Inside a lifting link, one piece has to take the push of a gas spring and carry the link's two rubber stops. Datum: the link's base pivot, x along the link toward its tip, z square to it.

- It hangs under a 3 mm sheet web with its underside at z = 13 and 66 mm between the flanges. Four M5 screws come through the web at x = 137 and 170, y = ±15.5.
- The spring's eye, 12 across and 6 wide, turns on a pressed 6 x 16 pin at x = 177, z = -20. It pushes with up to 480 N, mainly toward the tip.
- The spring's 15 mm tube runs back toward the base. At x = 123 its axis moves between z = -16 and -25.
- The stops are 24 x 8 x 6 pads at x = 137, y = ±17, with their working faces at z = -32.3. They take blows.
- As the link sinks, an upright plate on the parallel link below sweeps past this piece on one side. Its near face is at y = -22.5, and it rises to z = 7.

200 a year.

The spring runs right through the place where the stops must be, so the anchor stands astride it. Two feet, 20 mm apart, leave 2.5 mm on each side of the 15 mm tube. Each has a 1 mm deep seat for its pad, with a 2 mm lip at both ends.

The eye sits in a fork 16 wide with a 6.5 slot. Its cheeks are 4.75 thick, and the pin presses on them with 480 / (6 x 9.5) = 8 MPa. The pin hole is 5.98, so it grips the pin.

The push acts 33 mm below the web, and the screw rows are 33 apart, so the pair of M5 screws nearer the base is pulled with about 480 N, while the other end presses on the web. A plate 6 thick joins feet and fork, with 8.5 mm blends.

It is milled from one block of 6061-T6, which keeps eye and stops in position to each other without fitting.

The model, in CadQuery:

```python
"""Spring anchor. The origin is the link's base pivot, with x toward the link's tip and z toward its web."""

from math import cos, radians
import cadquery as cq

PITCH = {3: 0.5, 4: 0.7, 5: 0.8, 6: 1, 8: 1.25, 10: 1.5}
LIFT_UP = 46  # and as far down
LINK_L, SPACING = 200, 58
SHEET = 3
UPPER_TOP = 16
BOX_H = 20
BOX_BOTTOM = 12
BOX_TOP = BOX_H - BOX_BOTTOM
EYE_D = 12
EYE_PIN = 6
EYE_SLOT = 6.5
CLEVIS_W = 16
EYE_SEAT = EYE_PIN - 0.02  # grips the hardened pin
EYE_X, EYE_Z, ANCHOR_R = 177, -20, 8  # the eye hangs 6 degrees under the link's line, which evens the lift
ANCHOR_BACK, ANCHOR_FRONT, ANCHOR_W, ANCHOR_T, ANCHOR_SLOT = 123, 176, 42, 6, 7.5
ANCHOR_SCREWS = [(x, y) for x in (137, 170) for y in (-15.5, 15.5)]
ANCHOR_TOP = UPPER_TOP - SHEET
ANCHOR_THREAD, ANCHOR_BLEND = 9, 8.5
STOP_PAD_L = 24
STOP_PAD_T = 6
STOP_SEAT = 1
STOP_LIP = 2
FEET_GAP = 20
FEET_ROOF = -2
FEET_FRONT = ANCHOR_BACK + STOP_PAD_L + 2 * STOP_LIP
STOP_PAD_X = (ANCHOR_BACK + FEET_FRONT) / 2
STOP_PAD_Z = BOX_TOP - SPACING * cos(radians(LIFT_UP))
FEET_Z = STOP_PAD_Z + STOP_PAD_T - STOP_SEAT


def profile(corners, width):
    """A block of this width about y = 0 through (x, z) corners; a third number rounds that corner."""
    body = cq.Workplane("XZ").polyline([c[:2] for c in corners]).close().extrude(width / 2, both=True)
    for x, z, *radius in corners:
        if radius:
            body = body.edges(cq.selectors.NearestToPointSelector((x, 0, z))).fillet(radius[0])
    return body


def anchor_side():
    back, front, bottom, plate = EYE_X - ANCHOR_R, EYE_X + ANCHOR_R, EYE_Z - ANCHOR_R, ANCHOR_TOP - ANCHOR_T
    return profile([(ANCHOR_BACK, ANCHOR_TOP), (ANCHOR_BACK, FEET_Z), (FEET_FRONT, FEET_Z), (FEET_FRONT, plate, ANCHOR_BLEND), (back, plate, ANCHOR_BLEND),
                    (back, bottom, ANCHOR_R - 1), (front, bottom, ANCHOR_R - 1), (front, EYE_Z + EYE_D / 2, ANCHOR_R), (ANCHOR_FRONT, ANCHOR_TOP)], ANCHOR_W)


ANCHOR_ARCH = (FEET_FRONT + EYE_X - ANCHOR_R) / 2  # the crown between feet and fork

plate = ANCHOR_TOP - ANCHOR_T
feet_gap = cq.Workplane(origin=(ANCHOR_ARCH - LINK_L, 0, FEET_ROOF - SPACING)).box(
    LINK_L, FEET_GAP, SPACING, centered=(False, True, False))
fork_sides = (
    cq.Workplane(origin=(ANCHOR_ARCH, 0, plate - SPACING))
    .pushPoints([(0, side * (CLEVIS_W + ANCHOR_W) / 2) for side in (1, -1)])
    .box(LINK_L, ANCHOR_W, SPACING, centered=(False, True, False))
)
stop_seat = cq.Workplane(origin=(STOP_PAD_X, 0, FEET_Z)).box(
    STOP_PAD_L, ANCHOR_W, STOP_SEAT, centered=(True, True, False))
eye_slot = cq.Workplane(origin=(EYE_X, 0, EYE_Z + ANCHOR_SLOT)).rect(3 * ANCHOR_R, EYE_SLOT).extrude(-3 * ANCHOR_R)
eye_pin = cq.Workplane("XZ", origin=(EYE_X, 0, EYE_Z)).circle(EYE_SEAT / 2).extrude(ANCHOR_W, both=True)
screws = (
    cq.Workplane(origin=(0, 0, ANCHOR_TOP))
    .pushPoints(ANCHOR_SCREWS)
    .circle(2.5)
    .extrude(-(ANCHOR_THREAD + 2 * PITCH[5]))
)

result = (
    anchor_side()
    .cut(feet_gap)
    .cut(fork_sides)
    .cut(stop_seat)
    .cut(eye_slot)
    .cut(eye_pin)
    .cut(screws)
)
```
